The recorder's case needs its upper half, which lies under a separate keyboard console. Datum: on the case's centreline, 200 behind its front, at its seam; y rearward, z up.

- Lower half: 310 wide, y -200 to 172, with screws from below at (±135, -122) and (±135, 110), their seats ending at z 20.
- Console: rests at z 35, with screws at (±132, -140) and (±132, -55). Its screen overhangs y -8 to 113.
- Control shaft: 7 mm threaded neck at (0, -158).
- Flat and round cables come down near (4, -55).
- Battery: 60 wide, 178 long, top at z 21.5, centred at (75, 63). It slides out rearward and must not rattle.
- Rear door: 248 wide, on a 35 radius.

Some 35 W of heat must escape. Liquid that gets past the control knob must not run inside. Mains parts are below, so the cover must be flame retardant. 5,000 a year.

The cover is a PC-ABS V0 moulding, 35 mm high with 2.5 mm walls. Vents, cable opening and door notch all form along the pull, so the mould needs no slides.

Liquid can reach the roof round the control shaft and run toward the cable opening. A dam 4.5 mm high stands round each, so it should run off over the roof's edge instead. The shaft's dam reaches 3.6 mm past the flat of the roof. If it started at z 35, a slit of up to 0.19 mm would stay open under its front, so it starts at z 34.5 and runs into the roof all round. The cable opening is 56 x 24 mm.

The vents must not become the next leak, so all of them lie under the overhanging screen. They have no dam, so liquid that runs back along the roof is to be tested. There are eight rows of slots, 2.5 mm wide, with about 42 cm² of opening in all.

Ribs from the roof form a bay round the battery's front and sides. Two cross ribs above stop it from lifting while it can still slide out to the rear. Even with ribs only 0.3 mm above it and some 0.6 mm off its sides and front, a bare battery would rattle, so it gets strips of soft, flame-retardant foam tape. The cross ribs end at z 23.5, 2 mm above the battery, and the front rib stands some 2 mm off, both for tape 3 mm thick. The sides keep their 0.6 mm, for tape 1 mm thick. The tape in front also presses the battery back against the rear door. Each strip starts on the battery's front and is bent round the edge, so that no end catches on a rib as the battery goes in. A spare battery needs the same strips. Four bosses come down to z 20 to meet the case screws, and a rebate round the rim takes the lower half's tongue.

CAD program (FreeCAD, mm):

```python
"""Cover."""

from math import atan, dist, cos, radians, sin, tan

import FreeCAD as App
import Part
from FreeCAD import Vector


def pair(*spots):
    """Each spot on the left and on the right."""
    return [(side * x, *rest) for x, *rest in spots for side in (-1, 1)]


def polar(centre, r, angle):
    return centre[0] + r * cos(radians(angle)), centre[1] + r * sin(radians(angle))


WALL = 2.5
LEAN = 2
BOSS = 8
PILOT = 3.4
SMALL_CLEAR = 3.2
TONGUE_H, TONGUE_PLAY = 2, 0.2  # at each seam the lower shell reaches up inside the upper one
CASE_W, CASE_FRONT, CASE_REAR, CASE_H = 310, -200, 172, 35
CASE_SCREWS, CASE_MEET = pair((135, -122), (135, 110)), 20
CONSOLE_SCREWS = pair((132, -140), (132, -55))
DOOR_W = 248
DOOR_ANGLES = (-32, 52)
VENTS, VENT_Y, VENT_ROWS = [(0, 60), *pair((70, 48), (123, 28))], 66, 8
DUCT, DUCT_W, DUCT_L, DAM_H, DAM_T = (4, -55), 56, 24, 4.5, 1.6  # the cables' way down lies clear of the mains supply, inside a dam
KNOB_Y = -158
CHASSIS_T = 1.5
CHASSIS_Z = -15
DECK_Z = CHASSIS_Z + CHASSIS_T
BATTERY = (75, 63)
BATTERY_SIZE = (60, 178, 35)


def pegs(spots, d, z0, z1, draft=0.6):
    """Round bosses or core pins, d across at z0 and growing up to z1."""
    r = d / 2 + (z1 - z0) * tan(radians(draft))
    return [Part.makeCone(d / 2, r, z1 - z0, Vector(x, y, z0)) for x, y in spots]


def pilots(spots, d, z0, z1):
    """Cored holes for tapping screws, d across at z0 and narrowing up to z1."""
    return pegs(spots, d, z0, z1, -0.55)


def outline(x, y, width, length, z, r=0):
    """A level rectangle about (x, y), its corners rounded by r."""
    a, b = width / 2 - r, length / 2 - r
    corners = [(x + a, y + b), (x - a, y + b), (x - a, y - b), (x + a, y - b)]
    if not r:
        return Part.makePolygon([Vector(*c, z) for c in corners + corners[:1]])
    edges = []
    for i, corner in enumerate(corners):
        end = 90 * (i + 1)
        edges.append(Part.makeCircle(r, Vector(*corner, z), Vector(0, 0, 1), end - 90, end))
        edges.append(
            Part.makeLine(Vector(*polar(corner, r, end), z), Vector(*polar(corners[(i + 1) % 4], r, end), z))
        )
    return Part.Wire(edges)


def block(width, y0, y1, z0, z1, x=0, r=0, draft=1):
    """A block that narrows from z0 toward z1."""
    y, length = (y0 + y1) / 2, y1 - y0
    shrink = abs(z1 - z0) * tan(radians(draft))
    root = outline(x, y, width, length, z0, r)
    tip = outline(x, y, width - 2 * shrink, length - 2 * shrink, z1, r - shrink if r else 0)
    return Part.makeLoft([root, tip], True, True)


def ribs(lines, root, tip, thick=2, draft=0.6):
    """Ribs from point to point, thick at the level root and hanging down to tip."""
    parts = []
    for a, b in lines:
        rib = block(dist(a, b), -thick / 2, thick / 2, root, tip, draft=draft)
        rib.Placement = App.Placement(
            Vector((a[0] + b[0]) / 2, (a[1] + b[1]) / 2, 0),
            App.Rotation(Vector(1, 0, 0), Vector(b[0] - a[0], b[1] - a[1], 0)),
        )
        parts.append(rib)
    return parts


def off_seam(body, height):
    seam = min(body.Faces, key=lambda f: f.CenterOfMass.z)
    return seam.extrude(Vector(0, 0, height))


def rebate(upper, wall, play=TONGUE_PLAY):
    """The tongue's room in the upper shell."""
    return off_seam(upper((wall - play) / 2), TONGUE_H + 0.3)


def pebble(width, front, rear, height, ends, edge, crown, inset=0):
    """Half a rounded body on its seam: ends rolled over, flanks crowned."""
    x, top, lean = width / 2 - inset, height - inset, (height - inset) * tan(radians(LEAN))
    side = Part.Face(Part.makePolygon([
        Vector(-width, front + inset, 0),
        Vector(-width, rear - inset, 0),
        Vector(-width, rear - inset - lean, top),
        Vector(-width, front + inset + lean, top),
        Vector(-width, front + inset, 0),
    ])).extrude(Vector(2 * width, 0, 0))
    side = side.makeFillet(
        ends - inset,
        [e for e in side.Edges if e.CenterOfMass.z > top - 0.1 and abs(e.CenterOfMass.x) < 0.1],
    )
    # the flanks are arcs that leave the seam at the angle LEAN
    rise = height + 1
    bulge = tan((atan(crown / rise) - radians(LEAN)) / 2) / 2
    mid_x, mid_z = x - crown / 2 + rise * bulge, rise / 2 + crown * bulge
    a, b = Vector(-x, -400, 0), Vector(x, -400, 0)
    c, d = Vector(x - crown, -400, rise), Vector(crown - x, -400, rise)
    section = Part.Face(Part.Wire([
        Part.makeLine(a, b),
        Part.Arc(b, Vector(mid_x, -400, mid_z), c).toShape(),
        Part.makeLine(c, d),
        Part.Arc(d, Vector(-mid_x, -400, mid_z), a).toShape(),
    ])).extrude(Vector(0, 800, 0))
    body = side.common(section)
    flanks = [f for f in body.Faces if abs(f.CenterOfMass.x) > width / 4]
    return body.makeFillet(edge - inset, [e for f in flanks for e in f.Edges if e.CenterOfMass.z > 0.01])


def cover_body(inset=0):
    return pebble(CASE_W, CASE_FRONT, CASE_REAR, CASE_H, CASE_H, 7, 6, inset)


def sector(y, r0, r1, angles, width):
    """Part of a tube along x about (y, 0); angles count from the rear, upward."""
    start, end = angles
    middle = (start + end) / 2
    inner = [Vector(-width / 2, *polar((y, 0), r0, angle)) for angle in (start, middle, end)]
    outer = [Vector(-width / 2, *polar((y, 0), r1, angle)) for angle in (end, middle, start)]
    return Part.Face(Part.Wire([
        Part.Arc(*inner).toShape(),
        Part.makeLine(inner[-1], outer[0]),
        Part.Arc(*outer).toShape(),
        Part.makeLine(outer[-1], inner[0]),
    ])).extrude(Vector(width, 0, 0))


def door_opening(angle):
    return sector(CASE_REAR - CASE_H, CASE_H - 8, CASE_H + 4, (0, abs(angle) + 0.6), DOOR_W + 4).common(
        block(DOOR_W + 2, 100, 200, 0, CASE_H)
    )


def duct(more, z0, z1):
    return block(DUCT_W + 2 * more, DUCT[1] - DUCT_L / 2 - more, DUCT[1] + DUCT_L / 2 + more, z0, z1, DUCT[0], 6 + more)


def slot(x, y, z, length, width, height):
    """An upright slot, length overall along x."""
    r, a = width / 2, (length - width) / 2
    up = Vector(0, 0, 1)
    return Part.Face(Part.Wire([
        Part.makeCircle(r, Vector(x + a, y, z), up, -90, 90),
        Part.makeLine(Vector(x + a, y + r, z), Vector(x - a, y + r, z)),
        Part.makeCircle(r, Vector(x - a, y, z), up, 90, 270),
        Part.makeLine(Vector(x - a, y - r, z), Vector(x + a, y - r, z)),
    ])).extrude(Vector(0, 0, height))


roof, (w, l, h) = CASE_H - WALL, BATTERY_SIZE
# foam tape on the battery fills the gaps: 3 thick on its top and front, 1 on its sides
left, right, front = BATTERY[0] - w / 2 - 1.5, BATTERY[0] + w / 2 + 1.5, BATTERY[1] - l / 2 - 3

room = cover_body(WALL).fuse(rebate(cover_body, WALL))
for rib in [
    *ribs([((left, front - 1), (left, 135)), ((right, front - 1), (right, 135)), ((left, front), (right, front))], roof, 10),
    *ribs([((left, y), (right, y)) for y in (0, 120)], roof, DECK_Z + h + 2),
]:
    room = room.cut(rib)
room = room.cut(pegs(CASE_SCREWS, BOSS, CASE_MEET, CASE_H))

cover = cover_body().cut(room)
cover = cover.cut(door_opening(DOOR_ANGLES[1]))
cover = cover.cut(pilots(CASE_SCREWS, PILOT, CASE_MEET, roof))
# two dams keep what is spilled round the knob out of the case
cover = cover.fuse(duct(DAM_T, CASE_H, CASE_H + DAM_H))
cover = cover.cut(duct(0, CASE_H + DAM_H, roof))
cover = cover.fuse(pegs([(0, KNOB_Y)], 18 + 2 * DAM_T, CASE_H - 0.5, CASE_H + DAM_H, -1))  # starts lower, as the roof falls away under its front
cover = cover.cut(pegs([(0, KNOB_Y)], 18, CASE_H, CASE_H + DAM_H, 1))
for x, length in VENTS:
    cover = cover.cut([
        slot(x, VENT_Y + 9 * (row - (VENT_ROWS - 1) / 2), roof, length, 2.5, WALL) for row in range(VENT_ROWS)
    ])
cover = cover.cut(Part.makeCylinder(3.6, WALL, Vector(0, KNOB_Y, roof)))
cover = cover.cut([Part.makeCylinder(SMALL_CLEAR / 2, WALL, Vector(x, y, roof)) for x, y in CONSOLE_SCREWS])

result = cover.removeSplitter()
Part.show(result)
```
